This piece closes the top of an indoor helium airship's hull, holding gas at 400 Pa, and every gram of it costs lift. The hull runs from x = −1,985 to 1,570 mm. With u the fraction of that length from the tail, each section is an ellipse of half-width kW and half-height kH centred at height M, where k = 2√(u(1−u)). W, H and M are fourth-degree Bernstein polynomials in u, with coefficients W 1070, 840, 760, 730, 765; H 745, 510, 575, 710, 685; M 2738, 2974, 3028, 2982, 2900. Its neighbours are two flank pieces, which lie outside it, and a nose and a tail piece, which lie inside it. All four meet it along a level seam at height 3,400 and reach 4 to 5 mm past that line. Twelve are needed a year.

The skin has to hold gas and weigh little, so I take coated nylon of 125 g/m², 0.25 mm thick. Across the top the hull's radius is about 0.8² / 0.61 = 1.05 m, so 400 Pa pulls with at most 0.42 N/mm, or 1.7 MPa.

The surface curves both ways. I stretch the fabric over a pad of the hull's shape, which suits twelve a year and needs no press tool. One piece covers the whole top, so no seam runs along the back.

The edge lies level, 5 mm below the seam line. With the flanks' own 5 mm that makes a lap 10 mm high for the weld, and a level edge can be trimmed along the pad's rim. The outer face lies on the hull's true surface and the thickness goes inward, so the flank pieces lap over it without a step in their own shape.

The model, in build123d:

```python
"""Back gore."""

import math
from build123d import *

X, Y, Z = Vector(1, 0, 0), Vector(0, 1, 0), Vector(0, 0, 1)
SIDES = (-1, 1)  # starboard, port
TAIL_X, NOSE_X = -1985, 1570
HULL_WIDE = (1070, 840, 760, 730, 765)
HULL_HIGH = (745, 510, 575, 710, 685)
HULL_MID = (2738, 2974, 3028, 2982, 2900)
FILM = 0.25
BELLY_SEAM_Z = 2575
LAP = 10
BACK_SEAM_Z, CAP_SEAM_Y = 3400, 145


def fair(values, u):
    n = len(values) - 1
    return sum(v * math.comb(n, k) * u**k * (1 - u) ** (n - k) for k, v in enumerate(values))


def skin(direction):
    """The point of the hull that a point of the unit sphere is stretched to."""
    u = (1 + direction.X) / 2
    return Vector(TAIL_X + (NOSE_X - TAIL_X) * u, direction.Y * fair(HULL_WIDE, u), fair(HULL_MID, u) + direction.Z * fair(HULL_HIGH, u))


def outside(p):
    """Above zero outside the hull, below zero inside it."""
    u = (p.X - TAIL_X) / (NOSE_X - TAIL_X)
    return (p.Y / fair(HULL_WIDE, u)) ** 2 + ((p.Z - fair(HULL_MID, u)) / fair(HULL_HIGH, u)) ** 2 - 4 * u * (1 - u)


def normal(p):
    return Vector(*(outside(p + d) - outside(p - d) for d in (X, Y, Z))).normalized()


def pierce(inner, outer):
    """Where the line from a point inside the hull to one outside it passes the skin."""
    for _ in range(30):
        middle = (inner + outer) / 2
        inner, outer = (middle, outer) if outside(middle) < 0 else (inner, middle)
    return inner


FAR = 5000
GORES = {"belly": -Z, "back": Z, "port": Y, "starboard": -Y, "nose": X, "tail": -X}  # the way that each faces


def panel(grid, layer):
    """A fair face through points of the hull, one film's thickness under the given layer."""
    return Face.make_surface_from_array_of_points([[p + normal(p) * FILM * (layer(p) - 1) for p in row] for row in grid], tol=0.005, min_deg=3, max_deg=5)


def dish_gore(name, spare):
    """The belly or the back: all of the hull beyond a level seam."""
    up, seam = GORES[name].Z, BELLY_SEAM_Z if name == "belly" else BACK_SEAM_Z
    grid = [[skin(Z.rotate(Axis.X, 7 * j).rotate(Axis.Y, 5.5 * i) * up) for i in range(-15, 16)] for j in range(-8, 9)]
    return (panel(grid, lambda p: -1) & Pos(0, 0, seam + up * (FAR / 2 - spare)) * Box(FAR, FAR, FAR)).face()


def band_gore(name, spare):
    """A flank or a cap, in level rows from seam to seam. The flanks lap over all the others; the caps' ends tuck under belly and back."""
    outward, low, high, grid = GORES[name], BELLY_SEAM_Z - spare, BACK_SEAM_Z + spare, []
    for k in range(25):
        z = (low + high) / 2 - (high - low) / 2 * math.sin(math.pi * (0.5 - k / 24) * 0.8) / math.sin(math.pi * 0.4)
        if outward.Y:
            ends = [pierce(Vector(0, outward.Y * (CAP_SEAM_Y - spare), z), Vector(s * FAR, outward.Y * (CAP_SEAM_Y - spare), z)) for s in SIDES]
            middle, reach = (ends[0] + ends[1]) / 2, (ends[1].X - ends[0].X) / 2
            rays = [(middle, X * reach * math.cos(math.pi * j / 40) + outward * reach / 3 * math.sin(math.pi * j / 40)) for j in range(41)]
        else:
            rays = [(Vector(0, (CAP_SEAM_Y + spare) * j / 3, z), outward) for j in range(-3, 4)]
        grid.append([pierce(start, start + ray.normalized() * FAR) for start, ray in rays])
    return panel(grid, lambda p: 0 if outward.Y else -1 - min(1, max(0, 1.3 - min(p.Z - low, high - p.Z) / 70)))


def gore_face(name, spare=LAP / 2):
    """A gore's inner face, reaching past its seams by spare."""
    under = (dish_gore if GORES[name].Z else band_gore)(name, spare)
    return Solid.thicken(under, FILM, normal_override=GORES[name]).faces().filter_by(GeomType.OFFSET)[0]


def film(name, *openings):
    face = gore_face(name)
    with BuildPart() as sheet:
        thicken(face.cut(*openings).face() if openings else face, amount=FILM, normal_override=GORES[name])
    return sheet.part


result = film('back')
```
